Six thousand of these sliding jaws are needed a year, three to each small air gripper. Heights are from the jaw's sole, radii from the gripper's axis, closed. The jaw slides 2 mm outward in a T-slot: foot space 8 mm wide and 4 high, then lips 3 thick with a 5.05 mm gap. A T-head drives it both ways, rising 3.7 mm; it is 4.8 wide and 1.4 thick on a 2.7 web, with a 2.6 mm groove behind. The head's outer face leans 30° from the axis and crosses radius 4.94 at height 3.93. It enters from above at assembly and pulls with up to 51 N. On top, at height 10, sits a finger 5 mm wide with two M3 screws 6 apart and a 2 mm key between, loaded radially with 30 N at height 27. The closed jaw must stay within radius 17 and clear its neighbours at 120°. The shop grinds open faces only.

A finger load 27 mm up tips the jaw, so its foot is the part that matters. It is 12.6 mm long, running 2.6 mm further inward than the 10 mm neck, which lengthens the hold in the guide.

The steel is 16MnCr5, milled from flat bar. The foot is case-hardened for sliding while the M3 threads stay soft. Neck (4.98 mm) and foot height (3.93 mm) are ground after hardening, with a 0.5 × 0.25 mm relief at the neck's root for the wheel. Nickel plating follows.

The slanted T-slot is 6 mm wide and 1.5 mm thick, behind lips up to 2.2 mm thick with a 3.1 mm gap. No wheel gets in there, so the head has 0.1 mm of play. The slot leaves side walls of 0.9 mm. Half of 51 N stresses each to about 140 MPa, even if only 2.2 mm of length carries it, which this steel stands. A ramp and a flare at the slot's upper mouth guide the head in.

The model, in FreeCAD:

```python
"""Jaw. x runs outward from the neck's inner face, which is at radius 5 when closed; z runs up from the sole."""

import math
import FreeCAD as App
import Part
from FreeCAD import Vector

WEDGE_ANGLE = 30  # from the axis
GUIDE_PLAY = 0.07  # ground jaw in its slot; hard anodising and nickel leave 0.035
LEAD = 0.3  # lead-ins
M3 = (3, 0.5, 2.5)
DRILL_POINT = 140
NECK_W = 4.98  # the jaw's neck: 5 h9 when plated, it also locates the finger
FOOT_SLOT_W, FOOT_SLOT_H = 8, 4
JAW_L, JAW_H = 10, 10
FOOT_W, FOOT_H = FOOT_SLOT_W - 0.2, FOOT_SLOT_H - GUIDE_PLAY
KEY_W, KEY_DEPTH = 2, 2  # H9 cross slot that locates the finger
FINGER_PITCH = 6  # two M3 for the finger
FINGER_THREAD_DEPTH, FINGER_DRILLED = 5, 5.9
FINGER_HOLES = [JAW_L / 2 - FINGER_PITCH / 2, JAW_L / 2 + FINGER_PITCH / 2]
FINGER_SINK_D = 3.3
BOSS_EDGE, JAW_CORNER = 0.15, 0.3
ROOT_RELIEF_W, ROOT_RELIEF_DEPTH = 0.5, 0.25
NOSE_L = 2.6  # the foot runs on inward past the neck
HOOK_SLOT_W, HOOK_SLOT_T = 6, 1.5  # slanted T-slot
HOOK_LIP_T, HOOK_GAP = 2.2, 3.1  # its lips and the gap between them
HOOK_RAMP, HOOK_RAMP_AT = 20, 2.4  # lead-in for the head: the slot widens into the lips; angle, and centre up the slope from the neck
HOOK_FLARE, HOOK_FLARE_AT = 30, 0.5  # lead-in for the web: the gap flares; angle, and start up the slope from the neck


def slant(x, z):
    """A plane at the wedge's angle through (x, 0, z). Its x runs down the slope, its normal points out and up."""
    return App.Placement(Vector(x, 0, z), App.Rotation(Vector(0, 1, 0), 90 - WEDGE_ANGLE))


HOOK_PLANE = slant(0, FOOT_H)  # back of the T-slot, in the jaw


def polygon_face(points):
    """A flat face with straight sides through the points."""
    return Part.Face(Part.makePolygon(points + [points[0]]))


def blind_hole(drill, drilled, wide, deep, mouth):
    """The room of a tapped or reamed hole below z = 0, with its chamfered mouth and the drill's point."""
    point = drill / 2 / math.tan(math.radians(DRILL_POINT / 2))
    profile = polygon_face([
        Vector(0, 0, 0), Vector(mouth / 2, 0, 0), Vector(wide / 2, 0, (wide - mouth) / 2), Vector(wide / 2, 0, -deep),
        Vector(drill / 2, 0, -deep), Vector(drill / 2, 0, -drilled), Vector(0, 0, -drilled - point)])
    return profile.revolve(Vector(0, 0, 0), Vector(0, 0, 1), 360)


finger_hole = blind_hole(M3[2], FINGER_DRILLED, M3[0], FINGER_THREAD_DEPTH, FINGER_SINK_D)

# foot and neck; the nose is chamfered above and below, so that it enters its slot and doesn't scrape it
y = FOOT_W / 2
foot = polygon_face([
    Vector(-NOSE_L + JAW_CORNER, -y, 0), Vector(JAW_L - JAW_CORNER, -y, 0),
    Vector(JAW_L, -y + JAW_CORNER, 0), Vector(JAW_L, y - JAW_CORNER, 0),
    Vector(JAW_L - JAW_CORNER, y, 0), Vector(-NOSE_L + JAW_CORNER, y, 0),
    Vector(-NOSE_L, y - JAW_CORNER, 0), Vector(-NOSE_L, -y + JAW_CORNER, 0)])
jaw = foot.extrude(Vector(0, 0, FOOT_H))
jaw = jaw.makeChamfer(JAW_CORNER, [e for e in jaw.Edges if e.CenterOfMass.z < 0.01])
jaw = jaw.makeChamfer(LEAD, [e for e in jaw.Edges
                             if e.CenterOfMass.z > FOOT_H - 0.01 and e.CenterOfMass.x < -NOSE_L + 0.01])
y = NECK_W / 2
neck = polygon_face([
    Vector(0, -y, FOOT_H), Vector(JAW_L - JAW_CORNER, -y, FOOT_H), Vector(JAW_L, -y + JAW_CORNER, FOOT_H),
    Vector(JAW_L, y - JAW_CORNER, FOOT_H), Vector(JAW_L - JAW_CORNER, y, FOOT_H), Vector(0, y, FOOT_H)])
jaw = jaw.fuse(neck.extrude(Vector(0, 0, JAW_H - FOOT_H))).removeSplitter()

# grinding reliefs at the neck's root
for y in (NECK_W / 2, -NECK_W / 2):
    jaw = jaw.cut(Part.makeBox(JAW_L, 2 * ROOT_RELIEF_DEPTH, ROOT_RELIEF_W, Vector(0, y - ROOT_RELIEF_DEPTH, FOOT_H)))

# the finger's seat: cross slot and two threads
jaw = jaw.cut(Part.makeBox(KEY_W, FOOT_W, KEY_DEPTH, Vector(JAW_L / 2 - KEY_W / 2, -FOOT_W / 2, JAW_H - KEY_DEPTH)))
jaw = jaw.removeSplitter()
jaw = jaw.makeChamfer(BOSS_EDGE, [e for e in jaw.Edges if e.CenterOfMass.z > JAW_H - 0.01])
for x in FINGER_HOLES:
    jaw = jaw.cut(finger_hole.translated(Vector(x, 0, JAW_H)))

# slanted hook: the nose's face, the gap between the lips, and the T-slot behind them
for width, behind, deep in ((2 * FOOT_W, HOOK_SLOT_T + HOOK_LIP_T, NOSE_L), (HOOK_GAP, HOOK_SLOT_T, HOOK_LIP_T), (HOOK_SLOT_W, 0, HOOK_SLOT_T)):
    slot = Part.makeBox(2 * JAW_H, width, deep, Vector(-JAW_H, -width / 2, -behind - deep))
    jaw = jaw.cut(slot.transformed(HOOK_PLANE.toMatrix()))

# lead-ins at the T-slot's mouth: a ramp behind the lips, and a flare between them
ramp = math.radians(HOOK_RAMP)
head = Part.Face(Part.Wire(Part.makeCircle(HOOK_SLOT_W / 2, Vector(-HOOK_RAMP_AT, 0, -HOOK_SLOT_T))))
head = head.extrude(Vector(-math.cos(ramp), 0, -math.sin(ramp)) * (HOOK_SLOT_W / 2))
jaw = jaw.cut(head.transformed(HOOK_PLANE.toMatrix()))
narrow = HOOK_GAP / 2
wide = narrow + HOOK_LIP_T * math.tan(math.radians(HOOK_FLARE))
flare = polygon_face([
    Vector(-HOOK_FLARE_AT, -narrow, -HOOK_SLOT_T), Vector(-HOOK_FLARE_AT, narrow, -HOOK_SLOT_T),
    Vector(-HOOK_FLARE_AT - HOOK_LIP_T, wide, -HOOK_SLOT_T), Vector(-HOOK_FLARE_AT - HOOK_LIP_T, -wide, -HOOK_SLOT_T)])
flare = flare.extrude(Vector(0, 0, -HOOK_LIP_T))
jaw = jaw.cut(flare.transformed(HOOK_PLANE.toMatrix()))

result = jaw.removeSplitter()
Part.show(result)
```
